Torque of up to 1070 N m has to pass from a gear to the next limb of a robot arm, through this part. Datum is the front face of the output bearing's inner ring, which has a 76 mm bore, is 22 mm wide and has twelve M6 threads on a 90 mm circle. From 114 mm outward the bearing's outer ring and seal stand still, level with the datum. The gear's cup starts 23 mm behind the datum, with a 32 mm bore, eight holes for M10 on a 54 mm circle, and two 4 mm dowels standing out 5 mm at 32 mm radius. A clamp behind the cup has the threads for the M10 screws, which are of class 12.9.

In front, the limb's socket has a 162 mm bore from 14 mm ahead of the datum to 3 mm behind it, with twenty radial holes for M5 at 7.5 mm ahead and, midway between two of them, a slot for a 3 mm pin at 3.5 mm ahead. One of the cup's M10 holes lies in line with this slot, and its dowels lie 22.5° and 157.5° from it, anticlockwise as seen from the gear. Wires 8.6 mm thick pass through the middle, in a 21.9 mm liner that starts 6 mm behind the datum. In front of the liner a rubber grip, 6 mm wide and 27.6 mm across when free, must be held squeezed to 26 mm. Gear and bearing must run true. We build 200 a year; our mill's vise takes 150 mm.

Friction under the M10 screws carries the torque: at 27 mm radius and a friction of 0.15, each of the eight needs 33 kN. Under a 16 mm head with an 11 mm hole that is about 310 MPa, which would crush 6061 aluminium. The flange is therefore C45.

It is turned, 161.9 mm across. A 76 mm boss fills the bearing's ring and ends at the cup, and a 32 mm pilot centres the cup. Both pilots are ground in one setting, 0.01 mm under size, so gear and bearing share one axis. An 8 mm web takes the heads of both screw circles.

The rim is about 10 mm thick, which gives the radial M5 screws almost two diameters of thread. The dowel holes have 0.1 mm of play, so they only set the angle. The bore widens from 22 to 26 mm in front for the rubber grip. The piece is too wide for the vise, so its holes are drilled in a jig.

CAD program (build123d, mm):

```python
"""Large output flange."""

from collections import defaultdict, namedtuple
from types import SimpleNamespace
from build123d import *

SEAM = 1  # running gap between a housing and the piece that it turns
GEAR_PLAY = 0.01
LEAD_IN = 0.5
SPIGOT_PLAY = 0.1
Coupling = namedtuple("Coupling", "d seat spigot depth nose screw length count band")
LARGE_END = Coupling(d=178, seat=175, spigot=162, depth=13, nose=4, screw=5, length=16, count=20, band=2)
PIN = 3
PIN_PLAY = 0.1
KEY_Z = -2.5


class JointSize(SimpleNamespace):
    """One size of joint. z runs from the front face of the output bearing's inner ring (0) back toward the gear."""

    __hash__ = object.__hash__

    def __init__(self, **sizes):
        super().__init__(**sizes)
        self.case_d = self.gear_d + 2 * self.lip
        self.cup_z = self.cross_w + 1
        self.clamp_z = self.cup_z + self.boss_t
        self.spline_z = self.cup_z + self.cup_depth
        self.plate_z = self.spline_z + self.gear_w
        self.wave_top = self.plate_z - 0.5
        self.hub_z = min(self.spline_z - 2, self.wave_top - WAVE_WEB - self.wave_screw - 0.5 - self.tube_seal[2])
        self.carrier_z = self.plate_z + self.plate_t
        self.ledge_z = self.carrier_z + self.flange_t
        self.ledge_top = self.ledge_z + self.ledge_t
        self.tie_z = self.ledge_z - 0.5 - self.tie_screw[1]
        self.front_z = self.plate_z + self.seal_w + 1 + SPRING_ROOM
        self.stack_z = self.front_z + self.front[2] + self.collar
        self.back_z = self.stack_z + self.stack + self.overhang + 1
        self.rear_z = self.back_z + self.shoulder
        self.brake_z = self.rear_z + self.rear[2]
        self.ring_z = self.brake_z + self.brake_w + 0.5
        self.output_ring_z = self.ring_z + CODE_T + 1
        self.reader_z = self.output_ring_z + CODE_T + 0.5
        self.board_z = self.reader_z + 7
        self.boss_z = self.board_z + BOARD_T + self.cap_post
        self.lead_r = (self.motor_d + self.air_d) / 4 + 1
        self.rated = round(self.torque * self.ratio * GEAR_YIELD)  # up to the motor's rated speed; above it the field is weakened


BOARD_T, GEAR_YIELD = 1.6, 0.75
CUP_SCREWS = 8
WAVE_WEB = 6
CUP_PIN_ANGLES = (22.5, 157.5)
GRIP_W = 6
SPRING_ROOM = 1
CODE_T = 3.5
LARGE = JointSize(
    name="Large", d=180, wall=7, axis=108, branch=119, height=219, rim=164, slope=24, crown=18, blend=12, end=LARGE_END,
    gear=45, ratio=120, gear_d=155, gear_w=19, teeth_d=114.3, cup_depth=31, bolt_pcd=140, bolt=6, bolt_l=90, lip=4,
    boss_d=72, boss_bore=32, boss_t=8, boss_pcd=54, cup_screw=10, cup_screw_l=50, clamp_t=11, web=8,
    cross_bore=76, cross_pitch=114, cross_w=22, roller=9, ring_pcd=90, ring_screw=6, ring_screw_l=20, ring_screws=12,
    plate_t=6, flange_t=6, ledge_t=13, seal_w=4, front=(45, 55, 6), rear=(40, 52, 7), collar=2, shoulder=1, groove=38.7, spring=(54.6, 50.6, 0.5, 6),
    motor_d=115, air_d=87, rotor_bore=72, stack=36, overhang=5, can_d=123, lead_hole=10,
    shaft_bore=28, wave_bore=32, wave_pcd=38.5, wave_screw=3, wave_screw_l=12, tube_d=25, tube_wall=1.5,
    tube_seal=(26, 47, 7), output_seal=(114, 124, 4), tie_screw=(5, 70), cup_pin=(4, 24),
    brake_d=88, brake_w=20, hub_bore=38, hub_flats=35, post_r=52, code_bore=32, code_d=58,
    cap_post=23, arch=37, notch=57, notch_w=26, ledge_d=160, bar=(30, 15), bar_screw_l=90,
    spreader=((24, 18), (42, 38), (42, 80)), plug_slot=(26, 18), pads=((21.5, 44), (0, 25.5)), pad_screws=((19, 24), (34, 46)),
    sockets=dict(branch=(29, 0), shaft=(-58, 0), motor=(0, 41), encoder=(-7, -42), thermistor=(4, -42), brake=(12, -42)),
    signals=dict(branch=(36, -17.5), shaft=(-48, -17.5)),
    torque=8, rpm=1500, holds=10, peak=1070, speed=120, phase_amps=23, motor_plug="Mega-Fit", motor_pins="U V W U V W", motor_wire="AWG14")
Bore = namedtuple("Bore", "at d depth tap sink blind", defaults=(False, 0, False))  # at: on the face, its z out of the metal
PITCH = {2: 0.4, 2.5: 0.45, 3: 0.5, 4: 0.7, 5: 0.8, 6: 1, 8: 1.25, 10: 1.5, 12: 1.75}
CLEAR = {2.5: 2.9, 3: 3.4, 4: 4.5, 5: 5.5, 6: 6.6, 8: 9, 10: 11, 12: 14}
FLIP = Rot(180, 0, 0)


def around(radius, angles, z, down=False):
    """Places on a circle; angles is a list, or a count of even steps."""
    angles = [360 * k / angles for k in range(angles)] if isinstance(angles, int) else angles
    return [Rot(0, 0, a) * Pos(radius, 0, z) * (FLIP if down else Rot()) for a in angles]


def half_section(profile):
    """The half section of a turned piece from corners (diameter, z), (diameter, z, chamfer) or (diameter, z, 0, radius)."""
    with BuildSketch() as section:
        with BuildLine():
            Polyline(*[(p[0] / 2, p[1]) for p in profile], close=True)
        make_face()
        for d, z, *edge in profile:
            if edge:
                corner = section.vertices().sort_by_distance((d / 2, z, 0))[0]
                chamfer(corner, edge[0]) if edge[0] else fillet(corner, edge[1])
    return section.sketch.face()


def turn(profile, at=Pos(), mode=Mode.ADD):
    revolve(at * (Plane.XZ * half_section(profile)), Axis.Z.located(at), mode=mode)


def drill(bores):
    """Plain, countersunk and tapped holes; under a blind thread the tap drill goes three pitches on."""
    kinds = defaultdict(list)
    for bore in bores:
        kinds[bore[1:]].append(bore.at)
    for (d, depth, tap, sink, blind), places in kinds.items():
        mouth = [(0, 1.2), (sink + 2.4, 1.2), (d, (d - sink) / 2)] if sink else [(0, 0), (d, 0)]
        floor = [(0, -depth - 0.3 * d * blind)]
        if blind and tap:
            core, end = d - PITCH[d], depth + 3 * PITCH[d]
            floor = [(core, -depth), (core, -end), (0, -end - 0.3 * core)]
        cutter = turned([*mouth, (d, -depth), *floor])
        with Locations(*places):
            add(cutter, mode=Mode.SUBTRACT)


def turned(profile, bores=()):
    with BuildPart() as piece:
        turn(profile)
        drill(bores)
    return piece.part


def radial(end, d, z):
    """The places of a coupling's screws on the diameter d."""
    return [Rot(0, 0, 360 * (k + 0.5) / end.count) * Pos(d / 2, 0, z) * Rot(0, 90, 0) for k in range(end.count)]


def spigot_bore(end):
    """The inside of a spigot: its wall takes the whole thread of the radial screws."""
    return end.seat - 2 * end.length - 2


def key_place(end, face, angle=0):
    """Where the pin leaves a spigot whose socket has its face at the height face."""
    return Rot(0, 0, angle) * Pos(end.spigot / 2, 0, face + KEY_Z) * Rot(0, 90, 0)


def spigot_bores(end, face, key=0, blind=False):
    wall = (end.spigot - spigot_bore(end)) / 2 + 0.5
    return ([Bore(p, end.screw, wall, tap=True, blind=blind) for p in radial(end, end.spigot, face - end.depth / 2)]
            + [Bore(key_place(end, face, key), PIN, wall, blind=blind)])


def cup_pins(j, z, down=False):
    """The places of the two dowels that are pressed into the gear's cup and clock the output flange."""
    return around(j.boss_d / 2 - 4, CUP_PIN_ANGLES, z, down)


def grip_d(j):
    return j.tube_d + 1


def flange_pilots(j):
    """Diameter, start and end of the two pilots, which are ground in one setting."""
    return (j.cross_bore - GEAR_PLAY, 0, j.cup_z), (j.boss_bore - GEAR_PLAY, j.cup_z, j.cup_z + 2)


def output_flange_profile(j, stock=0):
    front, land, way = -SEAM - j.end.depth, j.cross_pitch - j.roller, j.tube_d - 2 * j.tube_wall
    outer, dish, lead = j.end.spigot - SPIGOT_PLAY, spigot_bore(j.end), LEAD_IN + stock
    boss, pilot = (d + 2 * stock for d, _, _ in flange_pilots(j))
    return [(dish, front, LEAD_IN), (outer, front, LEAD_IN), (outer, -0.4), (land, -0.4), (land, 0), (boss, 0), (boss, j.cup_z, lead),
            (pilot, j.cup_z), (pilot, j.cup_z + 2, lead), (way, j.cup_z + 2, LEAD_IN), (way, GRIP_W), (grip_d(j), GRIP_W),
            (grip_d(j), -j.web, 2), (dish, -j.web)]


def output_flange_bores(j):
    return ([Bore(p, CLEAR[j.cup_screw], j.web + j.cup_z) for p in around(j.boss_pcd / 2, CUP_SCREWS, j.cup_z)]
            + [Bore(p, CLEAR[j.ring_screw], j.web) for p in around(j.ring_pcd / 2, j.ring_screws, 0)]
            + [Bore(p, j.cup_pin[0] + PIN_PLAY, j.web + j.cup_z) for p in cup_pins(j, j.cup_z)]
            + spigot_bores(j.end, -SEAM, blind=True))


j = LARGE
profile = output_flange_profile(j)
bores = output_flange_bores(j)

with BuildPart() as piece:
    turn(profile)
    drill(bores)

result = piece.part
```
